We need the sheet for a servo rotor's iron core, which is 140 mm long, carries ten poles and has to start and stop fast, so weight far from the axis hurts. The core shrinks onto a 36.04 mm shaft with a keyway 6 mm wide and 2.3 deep, and must still pass on 61 N m if the shrink fit lets go. Ten rows of magnets, 16 mm wide with flat undersides and 4.3 mm thick in the middle, are glued round it, and their crowns must lie 32.8 mm from the axis. Magnets have to find their places without a jig. Speed is up to 3,000 rpm, and 168,000 sheets are used a year.

The magnets' size puts ten flats at 28.5 mm from the axis. Between each two, a nib 0.8 mm high leaves 16.2 mm for a 16 mm magnet, so the rows place themselves.

A progressive die cuts M400-50A strip, 0.5 mm thick, with bonding varnish on it. Bore and outline are cut in one stroke, so the magnets run true to the shaft.

A tongue 5.9 wide and 2 high lines up the sheets and backs up the shrink fit. Between its rounded corners and the shaft's surface, 1.25 mm of its flank bears. Over the whole stack, 61 N m at 17 mm on 1.25 x 140 mm is about 20 MPa.

Ten 8 mm holes save 3 kg cm² of inertia. Each lies under the middle of a magnet, where the flux parts to both sides and misses the iron least. They leave bridges of 1 mm to the flat and 1.5 mm to the bore, two and three times the sheet's thickness.

The model, in OpenSCAD:

```openscad
// Rotor lamination.

$fn = 96;

SHEET_T = 0.5;
BREAK = 0.5;
POLES = 10;
FLAT_R = 28.5;
NIB_H = 0.8;
MAGNET_W = 16;
MAGNET_PLAY = 0.2;
CORE_BORE_D = 36;
CORE_KEYWAY_W = 6;
TONGUE_H = 2;
TONGUE_PLAY = 0.1;
LIGHTENING_D = 8;
LIGHTENING_CIRCLE = 47;

function turned(point, angle) = [
    point[0] * cos(angle) - point[1] * sin(angle),
    point[0] * sin(angle) + point[1] * cos(angle)
];

// Ten flats, with a nib between each two that places the magnets.
module rotor_outline() {
    side = (MAGNET_W + MAGNET_PLAY) / 2;
    pole = [
        [FLAT_R + NIB_H, -side],
        [FLAT_R, -side],
        [FLAT_R, side],
        [FLAT_R + NIB_H, side]
    ];
    polygon([for (k = [0 : POLES - 1]) for (c = pole) turned(c, 360 * k / POLES)]);
}

module rounded_rectangle(width, height, radius) {
    offset(r = radius)
        square([width - 2 * radius, height - 2 * radius], center = true);
}

module lamination() {
    linear_extrude(height = SHEET_T)
        difference() {
            union() {
                difference() {
                    rotor_outline();
                    circle(d = CORE_BORE_D);
                }
                translate([0, CORE_BORE_D / 2])
                    rounded_rectangle(CORE_KEYWAY_W - TONGUE_PLAY, 2 * TONGUE_H, BREAK);
            }
            for (k = [0 : POLES - 1])
                rotate(360 * k / POLES)
                    translate([LIGHTENING_CIRCLE / 2, 0])
                        circle(d = LIGHTENING_D);
        }
}

lamination();
```
